Metal dust must be kept from the force sensor and springs in a balancing machine's pedestal, which lie open on two faces between a fixed stand and a bridge that moves by micrometres. This part closes one face, 340 mm wide and 224 mm high from the stand's top edge, the datum; any contact between bridge and stand through it would falsify the measurement. The bridge's flat face begins at 174 mm and has three M5 threads, 9 mm deep, at 206 mm, in the middle and 110 mm to either side, while a washer on it limits the height to 231 mm. Set back 1 mm from that face, the stand's core rises to 148 mm in the opening, with a spring plate at either side. The part shakes with the bridge at up to 18.3 Hz and should ring at no less than three times that; two pedestals take four of them, so 120 are made a year.

A cover fixed to both bridge and stand would carry part of the force past the sensor. This one is screwed to the bridge alone and hangs down in front of the opening. Its lower edge ends 1 mm above the stand's top edge, and its upper edge laps the bridge up to 227 mm. Behind it the stand's core and the springs are 1 mm clear. A bowed plate could use that up, so once it is screwed on, a 0.5 mm feeler gauge must pass behind its lower corners from either side.

It is a flat plate of 340 x 226 mm, laser cut from DC01 and powder coated. Three holes of 5.5 mm, 21 mm below the top edge, take the M5 screws.

Hanging free, it could ring, and that sets the thickness. Below the screws 205 mm stand out, and 3 mm of steel then rings at about 0.56 x 1,490 x 0.003 / 0.205² = 60 Hz, against the 55 Hz asked for. Sheet of 2 mm would ring at 40 Hz. A stiffening flange would do it too, but needs bending.

CAD program (build123d, mm):

```python
"""Pedestal cover, drawn flat about its own middle, 114 above the stand's top edge: x across, y up, its back on z = 0.

SHOULDER_Z, the stand's top edge, and the heights in PLATE_SCREWS are measured from the bed's ways.
"""

from build123d import *

X = (1, 0, 0)
Y = (0, 1, 0)
Z = (0, 0, 1)
NX = (-1, 0, 0)
CUT = Mode.SUBTRACT
CLEAR = {3: 3.4, 4: 4.5, 5: 5.5, 6: 6.6, 8: 9, 10: 11, 12: 13.5, 16: 17.5, 20: 22}  # clearance holes, ISO 273
FRAME_W = 340
SHOULDER_Z = 342
SPRING_L = 224
PLATE_SCREWS = [(y, 548) for y in (-110, 0, 110)]
PLATE_T = 3  # the covers ring at 60 Hz, over three times the top speed


def on(at, way=Z, x_dir=None):
    """A place whose z points along way."""
    return Plane(origin=at, z_dir=way, x_dir=x_dir or (Y if way in (X, NX) else X)).location


def about(width, middle=0):
    return middle - width / 2, middle + width / 2


def block(xs, ys, zs, mode=Mode.ADD):
    with Locations((min(xs), min(ys), min(zs))):
        Box(abs(xs[1] - xs[0]), abs(ys[1] - ys[0]), abs(zs[1] - zs[0]), align=Align.MIN, mode=mode)


def boss(points, way, d, length, mode=Mode.ADD):
    with Locations(*[on(p, way) for p in points]):
        Cylinder(d / 2, length, align=(Align.CENTER, Align.CENTER, Align.MIN), mode=mode)


def drill(points, way, d, depth):
    boss(points, way, d, depth, CUT)


def pad(plane, places, size, radius, length, mode=Mode.ADD):
    """Extrudes rectangles with round corners; a radius of half the width gives slots."""
    with BuildSketch(plane) as outline:
        with Locations(*places):
            if 2 * radius >= min(size):
                SlotOverall(max(size), min(size), rotation=90 * (size[1] > size[0]))
            else:
                RectangleRounded(*size, radius)
    extrude(outline.sketch, length, dir=plane.z_dir, mode=mode)


def make_plate(size, t, holes=(), radius=2):
    """A flat blank with (diameter, places) holes."""
    with BuildPart() as plate:
        if radius:
            pad(Plane.XY, [(0, 0)], size, radius, t)
        else:
            block(about(size[0]), about(size[1]), (0, t))
        for d, places in holes:
            drill([(u, v, 0) for u, v in places], Z, d, t)
    return plate.part


middle = SHOULDER_Z + 1 + (SPRING_L + 2) / 2

result = make_plate((FRAME_W, SPRING_L + 2), PLATE_T, [(CLEAR[5], [(y, z - middle) for y, z in PLATE_SCREWS])])
```
